- End wall of a coffee table's open bay. It carries one side of the top and of a shelf.
- It stands on the bottom board and is 190 mm high and 500 mm deep. Datum: the middle of its inner face, y toward the sitter, z up.
- Bottom board, 15 mm thick: 4.5 mm countersunk screw holes at y = ±160 for 4 x 40 screws from below, and 8 mm holes, 10.5 deep, at y = ±128.
- Top board: 3 mm pilots at y = ±160 and 8 mm holes, 10.5 deep, at y = ±128 in its underside. The holes in both boards lie on the middle of this wall's thickness, 7.5 mm behind the datum.
- The far wall, 15 mm thick, butts on the inner face at y = 242.5. Its end has 8 mm holes at z = ±50, each leading to a 15 mm cam bore 24 mm in, and an 8 mm hole, 20 deep, at z = 0.
- The shelf rests on 5 mm supports at y = -190 and 170, z = -3, with 5 kg on it.
- The outer face and both upright edges are in sight.
- 20,000 a year, put together by the buyer with a screwdriver.

Nothing may show on the outside, so every fitting works from the inner face or from a hidden edge. The board is 15 mm faced MDF, router-cut 498 mm deep, with a 1 mm band on each upright edge. The top and bottom edges are covered and stay bare.

Two cams draw the top board down. Their 15 mm bores are 12 mm deep and leave 3 mm of board behind them. An 8 mm hole in the edge, 24 mm deep, lets each bolt's head reach its cam. Dowels 32 mm from the cams carry the shear.

The far wall already has its cams, so this face needs only two 3 mm pilots for their bolts and a dowel hole. Below are 2.8 mm pilots, 27 mm deep, for screws that enter by 25 mm. Two 5 mm holes, 8 mm deep, take half of each shelf pin.

The part in FreeCAD (millimetres):

```python
"""Left end. The origin is the middle of the board, 7.5 mm behind the datum on its inner face; +X looks into the bay."""

import FreeCAD as App
import Part
from FreeCAD import Vector

DEPTH, T = 500, 15
WALL_H = 190
BAND = 1
CAM_D, CAM_H, CAM_BACK = 15, 12, 24
BOLT_HOLE = 8
BOLT_PILOT = 3
DOWEL_D, DOWEL_L, DOWEL_IN_FACE, DOWEL_SEAT = 8, 30, 10, 10.5
PIN_D, PIN_L = 5, 16
FACE_HOLE = 12  # the deepest hole in a board's face
CAM_Z = (-50, 50)  # from the middle of a wall, where its dowel sits
TOP_CAM_Y, TOP_DOWEL_Y = (-160, 160), (-128, 128)
PIN_Y, PIN_Z = (-190, 170), -3
BASE_SCREW_Y, BASE_DOWEL_Y = (-160, 160), (-128, 128)
BASE_SCREW = (4, 40)
BASE_PILOT = 2.8
Y_FAR = (DEPTH - T) / 2

INTO_FACE = Vector(-1, 0, 0)
DOWN = Vector(0, 0, -1)
UP = Vector(0, 0, 1)


def drill(shape, points, direction, diameter, depth):
    for point in points:
        shape = shape.cut(Part.makeCylinder(diameter / 2, depth, point, direction))
    return shape


# A board as it is cut: short of its finished size by its bands.
length = DEPTH - 2 * BAND
body = Part.makeBox(T, length, WALL_H, Vector(-T / 2, -length / 2, -WALL_H / 2))

# Where an upright edge butts on a face: two bolts' pilots and a dowel's hole.
body = drill(body, [Vector(T / 2, Y_FAR, z) for z in CAM_Z], INTO_FACE, BOLT_PILOT, FACE_HOLE)
body = drill(body, [Vector(T / 2, Y_FAR, 0)], INTO_FACE, DOWEL_D, DOWEL_SEAT)

# A side of the bay: the fixed top's joint and the shelf pins' holes.
body = drill(body, [Vector(0, y, WALL_H / 2) for y in TOP_CAM_Y], DOWN, BOLT_HOLE, CAM_BACK)
body = drill(body, [Vector(0, y, WALL_H / 2) for y in TOP_DOWEL_Y], DOWN, DOWEL_D, DOWEL_L - DOWEL_IN_FACE)
body = drill(body, [Vector(T / 2, y, WALL_H / 2 - CAM_BACK) for y in TOP_CAM_Y], INTO_FACE, CAM_D, CAM_H)
body = drill(body, [Vector(T / 2, y, PIN_Z) for y in PIN_Y], INTO_FACE, PIN_D, PIN_L / 2)

# The base's joint: screw pilots and dowels in the lower edge.
body = drill(body, [Vector(0, y, -WALL_H / 2) for y in BASE_SCREW_Y], UP, BASE_PILOT, BASE_SCREW[1] - T + 2)
body = drill(body, [Vector(0, y, -WALL_H / 2) for y in BASE_DOWEL_Y], UP, DOWEL_D, DOWEL_L - DOWEL_IN_FACE)

result = body
Part.show(result)
```
